- Holds one end of a wheel's shaft in the corner of a bent seat plate, on a rail cart. Eight per cart, 320 a year, on both sides of each wheel and at all corners.
- The seat's two faces are square to each other, each 68.9 mm from the axle with a nominal 0.9 mm shim. Inside bend radius 25 mm.
- One M12 bolt in each face, 76 mm from the axle and 78 mm from the wheel's middle.
- From the wheel's middle: wheel face at 45 mm, seal 68 x 8 mm at 50 to 58 mm, bearing 80 x 23 mm at 62 to 85 mm.
- A cap with a 12.7 mm spigot closes it, on six M6 screws at 102 mm pitch circle, leaving 0.3 mm of end play.
- Load 4.3 kN across the axle, 1.3 kN along it. Greased from either the cap side or below.

Eight places in two hands would normally mean two castings. I make the body symmetric about the diagonal between its two feet, cap screws and grease ports included, so one pattern serves all eight. At 320 a year a sand casting in grey iron pays; cutting this shape from solid would waste most of the block.

The box is 48 mm wide, from 50 to 98 mm, so the cap's spigot leaves the 0.3 mm of play. A boss of about 122 mm leaves some 21 mm of iron round the bearing, enough for the M6 threads.

The feet are 20 mm thick and are milled first. Cap face and both bores then follow in one set-up, which keeps seal and bearing concentric. A sharp mouth on the wheel side would shave the seal's rubber as it is pressed in, so the seal's bore has a lead-in there, 1 mm long at 20 degrees. It opens the mouth to 68.7 mm and leaves 7 of the seal's 8 mm gripped. A cutter also flattens the feet's backs, as cast draft would tilt the bolt heads. The outer corner is cut off by 22 mm to clear the seat's bend.

Grease enters at the bearing's mid-width through either of two ports.

The part in build123d (millimetres):

```python
"""Bearing box. Z runs along the axle, away from the wheel; z = 0 is the box's face toward the wheel, 50 from the wheel's middle. X and Y point at the two legs of the seat."""

from math import cos, radians, sin, sqrt
from build123d import *

BOX_FACE = 68
BOLT_OFF, BOLT_X, FOOT_HOLE = 76, 78, 14.5  # M12, coarse clearance to ISO 273
BOX_IN, BOX_W, BOSS_D, FOOT_L, FOOT_T = 50, 48, 122, 105, 20
BOX_STOCK, BOX_DRAFT, BOX_CORNER, BOX_CUTTER, BOX_STEP = 2.5, 1, 22, 15.875, 12
CAP_PCD = 102
CAP_START = 15
BEARING_D = 80
BEARING_W = 23
BEARING_AT = 62
SEAL_D = 68
SEAL_LEAD, SEAL_FLARE = 1, 0.364  # the lead-in for the seal's rubber, 20 degrees: its length and what it adds to the radius
NIPPLE_R, GREASE_Z = 72, BEARING_AT - BOX_IN + BEARING_W / 2
NIPPLE_AT = (NIPPLE_R * cos(radians(45)),) * 2
CORNER_R = (2 * BOX_FACE - BOX_CORNER) / sqrt(2)
CAP_HOLES = [(CAP_PCD / 2 * cos(radians(CAP_START + 60 * k)), CAP_PCD / 2 * sin(radians(CAP_START + 60 * k))) for k in range(6)]


def corner(sketch, *spots):
    """The sketch's corners that lie at these spots."""
    return [sketch.vertices().sort_by_distance((x, y, 0))[0] for x, y in spots]


def outline(*points):
    """Half section of a round piece, from (radius, height) corners, ready to revolve about Z."""
    with BuildSketch(Plane.XZ) as section:
        Polygon(*points, align=None)
    return section.sketch


def box_casting(height, stock=BOX_STOCK):
    """The corner box as it leaves the sand, with stock on and under its two feet; it is symmetric about its diagonal."""
    face, back = BOX_FACE + stock, BOX_FACE - FOOT_T - stock
    cut = BOX_FACE - BOX_CORNER - stock
    with BuildPart() as part:
        with BuildSketch() as sketch:
            Polygon((-FOOT_L, face), (-FOOT_L, back), (0, back), (back, 0), (back, -FOOT_L), (face, -FOOT_L), (face, cut), (cut, face), align=None)
            Circle(BOSS_D / 2 + 1)
            root = -sqrt((BOSS_D / 2 + 1) ** 2 - back ** 2)
            fillet(corner(sketch, (root, back), (back, root)), 8)
            fillet(corner(sketch, (-FOOT_L, back), (back, -FOOT_L)), 6)
        extrude(amount=height, taper=BOX_DRAFT)
    return part.part


LUG_PATH = (-FOOT_L - 10, -BOLT_OFF + 14, BOX_FACE - FOOT_T - BOX_CUTTER / 2)  # the cutter's way under a foot: from, to, across
CAP_TAP, CAP_DRILL, NIPPLE_TAP = 14, 18, 8
GREASE_WAY = Plane((CORNER_R / sqrt(2), CORNER_R / sqrt(2), GREASE_Z), z_dir=(1, 1, 0)).location
RIM_PORT_R = BOSS_D / 2 + 0.7
RIM_PORT = Plane((-RIM_PORT_R / sqrt(2), -RIM_PORT_R / sqrt(2), GREASE_Z), z_dir=(-1, -1, 0)).location

shoulder, bolt_z = BEARING_AT - BOX_IN, BOLT_X - BOX_IN
start, end, across = LUG_PATH
with BuildPart() as part:
    add(box_casting(BOX_W))
    split(bisect_by=Plane.YZ.offset(BOX_FACE), keep=Keep.BOTTOM)
    split(bisect_by=Plane.ZX.offset(BOX_FACE), keep=Keep.BOTTOM)
    with BuildSketch(Plane.XY.offset(BOX_STEP)):
        with Locations(((start + end) / 2, across), Location((across, (start + end) / 2), 90)):
            SlotCenterToCenter(end - start, BOX_CUTTER)
    extrude(amount=BOX_W, mode=Mode.SUBTRACT)
    revolve(outline((0, 0), (SEAL_D / 2 + SEAL_FLARE, 0), (SEAL_D / 2, SEAL_LEAD), (SEAL_D / 2, shoulder), (BEARING_D / 2, shoulder), (BEARING_D / 2, BOX_W - 1), (BEARING_D / 2 + 1, BOX_W), (0, BOX_W)), Axis.Z, mode=Mode.SUBTRACT)
    with Locations(Location((-BOLT_OFF, BOX_FACE, bolt_z), (-90, 0, 0)), Location((BOX_FACE, -BOLT_OFF, bolt_z), (0, 90, 0))):
        Hole(FOOT_HOLE / 2, FOOT_T)
    with Locations(Plane.XY.offset(BOX_W)):
        with Locations(*CAP_HOLES):
            Hole(3, CAP_TAP)  # M6
            Hole(2.5, CAP_DRILL)
        with Locations(NIPPLE_AT):
            Hole(3, NIPPLE_TAP)  # M6
            Hole(2.5, BOX_W - GREASE_Z)
    with Locations(GREASE_WAY):
        Hole(2.1, CORNER_R - BEARING_D / 2 + 1)
        Hole(2.5, 5.5)  # M5, plugged
    with Locations(RIM_PORT):
        Hole(3, NIPPLE_TAP)  # M6
        Hole(2.5, RIM_PORT_R - BEARING_D / 2 + 1)

result = part.part
```
